A stack of 24 moulded terminal slices ends with its last cells open at the side. Design the piece that shuts them and hands the stack over to the end block beside it. One per breaker, 3,000 a year, 220 V control circuits, indoors.

From the stack's lower rear edge, forward and up: the last slice is 21 deep up to 22.5, 29 deep from there to 45, and 16 deep up to its top at 60. It offers four round sockets, 5 in diameter, at (4, 42), (24, 27), (4, 7) and (4, 27).

Steel rods of 2.5 run through the first three. Those at (4, 42) and (24, 27) end on your outer face with small nuts. The third runs on into the end block. That block has two forks for round pegs of 5 mm at (4, 7) and (4, 27), 3 mm deep, and they locate the stack.

This is a wall with locating features on both faces. I make it 1.5 thick, in flame-retardant PA6 with 30 % glass, which insulates the last cells and bears the small nuts. Its outline follows the slice's stepped side, so every cell is covered.

On the inner face four spigots, 5 in diameter and 1.5 long, enter the slice's sockets. They centre the plate and lengthen the path from the live strips to the rods. On the outer face two pegs of the same size stand at (4, 7) and (4, 27) for the end block's forks. The other two places stay flat there, as seats for the nuts.

Holes of 2.7 run through all four places, which gives the rods 0.2 of play. Everything points along one axis, so a plain two-part injection mould does it. The web's edge has 2 degrees of draft, and spigots and pegs have 1.

CAD program (OpenSCAD, mm):

```openscad
// End plate. x points out to the end block, y to the rear and z up.
// The stack's lower rear edge, from which the brief measures, lies at y = 65, z = 371,
// and the plate's outer face at x = -4.075.

$fn = 96;
eps = 0.01;

WAY_PITCH = 9.65;
SLICE_WALL = 1.5;
SLICE_TOP = 431;
LABEL_Y = 44;
LABEL_Z = 393.5;
CELL_HALF = (WAY_PITCH - SLICE_WALL) / 2;
FINS = [[36, 416], [49, SLICE_TOP]];
FIN_R = 5;
CORNER_R = 0.5;
ROD_D = 2.5;
SLICE_RODS = [[61, 413], [41, 398]];
BLOCK_ROD = [61, 378];
SPIGOT_D = 5;
SPIGOT_LONG = 1.5;
STACK_PEGS = [BLOCK_ROD, [61, 398]];
BLOCK_BACK = 65;
BLOCK_Z = [371, 430];
WEB_DRAFT = 2;
SPIGOT_DRAFT = 1;

SPIGOTS = concat(SLICE_RODS, STACK_PEGS);

function arc(centre, r, start, end, steps = $fn / 4) =
    [for (i = [0:steps])
        let (a = start + (end - start) * i / steps)
        centre + r * [cos(a), sin(a)]];

// The outline in y, z, drawn in by inset on all sides.
function slice_outline(inset = 0) =
    let (low = FINS[0], high = FINS[1], foot = BLOCK_Z[0] + inset,
         outer = FIN_R - inset, c = CORNER_R)
    concat(
        [[BLOCK_BACK - inset, foot], [BLOCK_BACK - inset, SLICE_TOP - inset]],
        arc(high + [FIN_R, -FIN_R], outer, 90, 180),
        arc([high[0] - c, low[1] + c], c + inset, 0, -90),
        arc(low + [FIN_R, -FIN_R], outer, 90, 180),
        arc([low[0] + c, LABEL_Z + c], c - inset, 180, 270),
        arc([LABEL_Y - c, LABEL_Z - c], c + inset, 90, 0),
        [[LABEL_Y + inset, foot]]
    );

// The wall, narrowing from x = start down to x = end.
module drafted_wall(start, end, draft) {
    front = slice_outline();
    rear = slice_outline((start - end) * tan(draft));
    n = len(front);
    polyhedron(
        points = concat(
            [for (p = front) [start, p[0], p[1]]],
            [for (p = rear) [end, p[0], p[1]]]
        ),
        faces = concat(
            [[for (i = [n - 1:-1:0]) i]],
            [[for (i = [0:n - 1]) n + i]],
            [for (i = [0:n - 1]) [i, (i + 1) % n, n + (i + 1) % n]],
            [for (i = [0:n - 1]) [i, n + (i + 1) % n, n + i]]
        ),
        convexity = 4
    );
}

// A drafted peg along z, its root sunk by eps.
module spigot() {
    slope = tan(SPIGOT_DRAFT);
    translate([0, 0, -eps])
        cylinder(h = SPIGOT_LONG + eps,
                 r1 = SPIGOT_D / 2 + eps * slope,
                 r2 = SPIGOT_D / 2 - SPIGOT_LONG * slope);
}

// Its spigots centre it in the slice to its left and lengthen the creepage to the rods.
module slice_web(pegs = []) {
    back = -CELL_HALF - SLICE_WALL;
    difference() {
        union() {
            drafted_wall(-CELL_HALF, back, WEB_DRAFT);
            for (p = SPIGOTS)
                translate([back, p[0], p[1]]) rotate([0, -90, 0]) spigot();
            for (p = pegs)
                translate([-CELL_HALF, p[0], p[1]]) rotate([0, 90, 0]) spigot();
        }
        for (p = SPIGOTS)
            translate([back - SPIGOT_LONG - eps, p[0], p[1]])
                rotate([0, 90, 0])
                    cylinder(h = SLICE_WALL + 2 * SPIGOT_LONG + 2 * eps, d = ROD_D + 0.2);
    }
}

slice_web(STACK_PEGS);
```
